A robot's drive wheel runs on two opposed tapered roller bearings on a fixed spindle, and we need the piece that sets their play.

A flat clamping ring, 100 mm outside and 42 mm bore, presses on the outer bearing's inner ring. It is pulled toward the spindle's end by four M5 screws on a 66 mm circle. The spindle's end has a 42 mm bore and an 88 mm flat face. The bearing's inner ring has a 90 mm bore and stands 0.5 mm proud of that face, give or take the bearings' tolerances.

Your piece fills this gap, so that the screws can be fully tightened without preloading the rollers. The fitter must be able to match each wheel to 0.05 mm. A 38 mm boss turns inside the bore. 400 wheels a year.

What matters is thickness, and rolled shim steel already has it to close limits. So the piece is a flat ring, laser cut from DC01 strip, with no machined faces. The nominal one is 0.5 mm thick. The same outline cut from other thicknesses, in steps of 0.05 mm, gives the fitter the choice: a thicker one holds the clamping ring further out and adds play.

The outside is 86 mm, which keeps the edge 2 mm inside the bearing's bore. If it reached under the inner ring, it would be clamped there and the setting would be lost. The 44 mm bore is 1 mm back from the spindle's edge all round, and clear of the turning boss.

Four 6.5 mm holes let the M5 screws through with room to spare, since the shim needs no centring. The screws also keep it from turning.

CAD program (CadQuery, mm):

```python
"""Bearing shim."""

import cadquery as cq

TAPER_D = 90
SPINDLE_BORE = 42
RING_PCD = 66
SHIM_T = 0.5
CLEAR = {3: 3.4, 4: 4.5, 5: 5.5, 6: 6.6, 8: 9, 10: 11}


result = (
    cq.Workplane("XY")
    .circle(TAPER_D / 2 - 2)
    .circle((SPINDLE_BORE + 2) / 2)
    .polarArray(RING_PCD / 2, 0, 360, 4)
    .circle((CLEAR[5] + 1) / 2)
    .extrude(SHIM_T)
)
```
